This compound gear drives the output of a 1.18 N·m servo; 20,000 are needed a year. Heights are from its lower end.
- Axis: fixed, greased 1.5 mm pin; 166 rpm. Another gear on the pin ends at −0.05 mm.
- Input: 9 teeth, module 0.4, 22.5°, shift +0.15, at 8.8 mm centres, height 4.85 to 8.75 mm. Reduction 3.89:1, 64 N at stall.
- Output: 25 teeth, module 0.65, 22.5°, shift −0.15, 17.1 mm over the tips, at 11.05 mm centres, height −0.6 to 4.9 mm. Reduction 2.78:1, 145 N at stall. Above it, its shaft is 7.1 mm across.
- From above, a 3.6 mm boss holds the pin and comes down to 7.45 mm. The roof is at 9.1 mm.

The last mesh carries the most, so it gets the length: a pinion of 9 teeth, 5.25 mm long. On the 4.9 mm of shared face, 145 N is 46 MPa nominal and about 150 MPa at the root. PPS-GF40, near 190 MPa, holds that for a brief stall but with little to spare.

The 35-tooth wheel overlaps the output gear in plan, so it sits above it with 0.35 mm between them. Its tips pass the output shaft by about 0.25 mm. Its face is 3.5 mm.

The pin's boss comes down below the top of the wheel. A dish 10.6 mm across and 1.4 mm deep makes room for it and thins the web, which helps the moulding shrink evenly. The bore, 1.55 mm, runs 7.35 mm along the pin. Both sets of teeth are moulded together. A core pin fills the bore, so the resin enters by three pin gates on the dish's floor, on a 7 mm circle, where their stubs clear the boss.

The part in CadQuery (millimetres):

```python
"""Third gear."""

import math
import cadquery as cq

DRAFT = 0.6
LEAD_IN = 0.3
PLAY = 0.1
BORE_PLAY = 0.05
PRESSURE_ANGLE = 22.5
# module, tooth count, shift, addendum
MESH_3_WHEEL = (0.4, 35, -0.15, 0.8)
MESH_4_PINION = (0.65, 9, 0.15, 1.05)
DEDENDUM, BACKLASH, SMALL_LEAD_IN = 1.2, 0.05, 0.15
MIDDLE_PIN_D = 1.5
MIDDLE_BORE = MIDDLE_PIN_D + BORE_PLAY
GEAR_3_PINION = 5.25
GEAR_3_FACE = 3.5
GEAR_3_DISH_D = 10.6
GEAR_3_DISH = 1.4


def turned(points):
    """A solid turned about Z from (radius, z) points."""
    return cq.Workplane("XZ").polyline(points).close().revolve(360, (0, 0), (0, 1))


def peg(d, z0, z1, tip, draft=DRAFT):
    """A round post or core, d across at z0 and narrowing toward z1; tip chamfers the end."""
    way = math.copysign(1, z1 - z0)
    r0, r1 = d / 2, d / 2 - abs(z1 - z0) * math.tan(math.radians(draft))
    return turned([(0, z0), (r0, z0), (r1, z1 - way * tip), (r1 - tip, z1), (0, z1)])


def polar(r, angle):
    return r * math.cos(angle), r * math.sin(angle)


def tip_diameter(teeth):
    module, count, shift, addendum = teeth
    return module * (count + 2 * (addendum + shift))


def involute_gear(teeth, z):
    """The plan of a spur gear with a tooth on +X. Each root is one arc, tangent to both flanks."""
    module, count, shift, _ = teeth
    pressure, step = math.radians(PRESSURE_ANGLE), 2 * math.pi / count
    pitch = module * count / 2
    base, root = pitch * math.cos(pressure), pitch - module * (DEDENDUM - shift)
    at_base = (math.pi / 2 + 2 * shift * math.tan(pressure) - BACKLASH) / count + math.tan(pressure) - pressure

    def root_radius(roll):
        """The bottom of the arc that meets the flanks at this roll angle."""
        turn = step / 2 - at_base + roll
        return base * (1 / math.cos(turn) - math.tan(turn) + roll)

    foot, tip = 0.0, math.tan(math.acos(2 * base / tip_diameter(teeth)))
    while root_radius(foot) < root:
        foot += 0.001
    points = 5  # each involute takes two arcs
    rolls = [foot + (tip - foot) * n / (points - 1) for n in range(points)]
    flank = [(base * math.hypot(1, roll), at_base - roll + math.atan(roll)) for roll in rolls]
    foot_r, foot_half = flank[0]
    plan = cq.Workplane("XY", origin=(0, 0, z)).moveTo(*polar(foot_r, -foot_half))
    for k in range(count):
        rising = [polar(r, k * step - half) for r, half in flank]
        falling = [polar(r, k * step + half) for r, half in reversed(flank)]
        for n in range(1, points, 2):
            plan = plan.threePointArc(rising[n], rising[n + 1])
        plan = plan.lineTo(*falling[0])
        for n in range(1, points, 2):
            plan = plan.threePointArc(falling[n], falling[n + 1])
        plan = plan.threePointArc(polar(root_radius(foot), (k + 0.5) * step), polar(foot_r, (k + 1) * step - foot_half))
    return plan.close()


def pinion_teeth(teeth, z0, z1):
    """A mesh's pinion, its teeth chamfered at z1, where they slide into mesh."""
    blank = peg(tip_diameter(teeth) + 2 * PLAY, z0, z1, tip=SMALL_LEAD_IN + PLAY, draft=0)
    return involute_gear(teeth, z0).extrude(z1 - z0).intersect(blank)


def gear_bore(d, z0, z1):
    """A gear's running bore, with a lead-in at each end."""
    r, flare = d / 2, SMALL_LEAD_IN
    return turned([(0, z0), (r + flare, z0), (r, z0 + flare), (r, z1 - flare), (r + flare, z1), (0, z1)])


top = GEAR_3_PINION + GEAR_3_FACE
result = (
    involute_gear(MESH_3_WHEEL, GEAR_3_PINION)
    .extrude(GEAR_3_FACE)
    .union(pinion_teeth(MESH_4_PINION, GEAR_3_PINION, 0))
    .cut(peg(GEAR_3_DISH_D, top, top - GEAR_3_DISH, tip=LEAD_IN))
    .cut(gear_bore(MIDDLE_BORE, 0, top - GEAR_3_DISH))
)
```
